- The drum on which 137 m of 20 mm spray hose is wound, in six layers of fourteen turns.
- Datum: middle of the drum's length; angles from the line of the set screws.
- Flanges: two dished steel discs, inner faces 286 mm apart. Their dishes enter the drum and are 394 mm across at the rim.
- Hose: its inner end comes from inside at about 60°, 50 mm off the middle, and crosses the wall at a slant. Its nut is 25 mm across corners.
- Two bearing set screws, M6, lie inside at 0°, 131 mm to each side of the middle. A straight key must reach them, through the drum's wall and then a 12 mm hole in each flange's dish, also at 0°.
- Winding pull: 114 N in the first layer, falling to 77 N in the sixth.
- Wet, chemicals. 80 a year.

Six layers squeeze the drum. Their pulls add up to about 563 N for each 20 mm of length, so a 1.5 mm wall carries 563 / (20 × 1.5) = 19 MPa in hoop compression. That suits thin DC01 sheet, laser cut flat, rolled to 400 mm outside and welded along one seam. Its ends are welded to the flanges, which keep it round.

The length is 286 mm, leaving 3 mm beside the fourteen turns at each end. All openings are cut in the flat blank:

- a window 140 mm round the drum and 50 mm wide, its corners rounded to 20 mm, long enough for the slanting hose and wide enough for its nut;
- two 8 mm holes for the set screws' key.

The seam lies at 225°, well away from the window. The finished drum is painted.

The hose, at up to 55 bar, is pulled over the window's end at 85° with up to 114 N and would chafe through on a bare laser-cut edge. So all openings are deburred, and after painting, a rubber edge trim for 1.5 mm sheet is pressed on round the window. It can't follow a sharp corner, hence the 20 mm radius. Some 2 mm thick, it leaves 46 mm of width for the 25 mm nut.

The model, in FreeCAD:

```python
"""Reel core."""

import math

import FreeCAD as App
import Part
from FreeCAD import Vector

SKIN = 1.5
PAD_T = 10
BEARING_HEIGHT = 36
CORE_R = 200
REEL_HALF = 143
SUPPORT = 172  # inner faces of the two supports
BEARING_SEAT = SUPPORT - PAD_T
OUTLET_Z = -50
CORE_WINDOW = (140, 50)
WINDOW_CORNER = 20  # lets the rubber edge trim follow the window
CORE_SEAM = 225
CORE_KEY_HOLE = 8
FAR = 3500  # further than any piece reaches

SET_SCREW_Z = BEARING_SEAT - BEARING_HEIGHT + 5  # of the reel's bearings


def make_reel_core():
    """Rolled from sheet; the hose comes out through the window."""
    base = Vector(0, 0, -REEL_HALF)
    core = Part.makeCylinder(CORE_R, 2 * REEL_HALF, base).cut(
        Part.makeCylinder(CORE_R - SKIN, 2 * REEL_HALF, base)
    )

    half = CORE_WINDOW[0] / CORE_R / 2  # the window's half angle; it is cut in the flat, but drawn straight through the wall
    width = 2 * CORE_R * math.sin(half)
    window = Part.makeBox(
        FAR, width, CORE_WINDOW[1], Vector(0, -width / 2, OUTLET_Z - CORE_WINDOW[1] / 2)
    )
    corners = [e for e in window.Edges if e.BoundBox.XLength > FAR / 2]
    window = window.makeFillet(WINDOW_CORNER, corners)
    window.rotate(Vector(0, 0, 0), Vector(0, 0, 1), CORE_SEAM - 180 + math.degrees(half))

    key_holes = [
        Part.makeCylinder(CORE_KEY_HOLE / 2, 4 * SKIN, Vector(CORE_R - 2 * SKIN, 0, z), Vector(1, 0, 0))
        for z in (-SET_SCREW_Z, SET_SCREW_Z)
    ]
    return core.cut([window] + key_holes)


result = make_reel_core()
Part.show(result)
```
